- Job: enclose the mains terminals on the side of a heated valve, and hold the inlet for its heater plug. 230 V, 500 W.
- Datum: the valve's side face, x 0 outward; y and z from the bore axis and lower flange, mm. The face runs at 80 C.
- Tapped M4 holes in the face, 12 deep, at (y, z) = (-209, 46) and (-162, 98).
- On the face, to be enclosed: a fuse holder, 30 x 9 and 11.5 high, centred at (-206, 57); an earth screw at (-177, 94); the mouth of a wire groove, y -219 to -205, from z 94 up.
- Inlet: snaps into a 24 x 10 opening in a 2.5 panel, has a 26 x 12 flange and reaches 18 below it. The plug comes down from above, past a jacket wall standing 9 out.
- Room: y -241 to -155, z 39 to 105.
- Quantity: 400 a year.

Live solder tags sit inside, so the box is flame-retardant PC: it insulates, and it bears the 80 C face. It is milled from plate, since 400 small boxes a year hardly repay a mould.

- **Outside 76 x 64 x 30 mm:** this leaves 1 mm to the jacket above, below and at the y -155 end, and 9 mm to the bonnet joint.
- **Open back:** the box drops over fuse holder and earth screw, and the wires leave through the groove behind it, so it needs no cable hole.
- **Walls 2.5 mm:** the inlet's snaps need that thickness at the top. The inside corners have 5 mm radii for a 10 mm cutter.
- **Inlet centred 21 mm out:** its flange then starts at 15 mm, 6 mm clear of the jacket wall.
- **Screws outside the room:** the lower wall is 11 mm thick and one upper corner is left solid. Each 4.5 mm hole keeps at least 2.7 mm of plastic between its screw and the live space.

The model, in CadQuery:

```python
"""Terminal box.

The origin lies on the valve's side face at the brief's y -194, z 72.
X runs along the brief's y, Y along its z, and Z outward along its x.
"""

import cadquery as cq

BOX_W = 76
BOX_H = 64
BOX_DEEP = 30
BOX_WALL = 2.5
BOX_SCREWS = [(-15, -26), (32, 26)]
BOX_SCREW_D = 4.5
BOX_ROOM = [(-30.5, -16), (30.5, -16), (30.5, 12), (20, 24.5), (-30.5, 24.5)]  # centres of the corner radii
BOX_ROOM_R = 5
INLET = (-3, BOX_H / 2, 21)

room = (
    cq.Workplane("XY")
    .polyline(BOX_ROOM)
    .close()
    .offset2D(BOX_ROOM_R)
    .extrude(BOX_DEEP - BOX_WALL)
)

inlet = (
    cq.Workplane("XZ", origin=INLET)
    .rect(24, 10)
    .extrude(BOX_WALL)
    .edges("|Y")
    .fillet(2)
)

box = (
    cq.Workplane("XY")
    .rect(BOX_W, BOX_H)
    .extrude(BOX_DEEP)
    .edges("|Z")
    .fillet(3)
    .cut(room)
    .cut(inlet)
    .faces(">Z")
    .workplane(origin=(0, 0, BOX_DEEP))
    .pushPoints(BOX_SCREWS)
    .hole(BOX_SCREW_D)
)

result = box
```
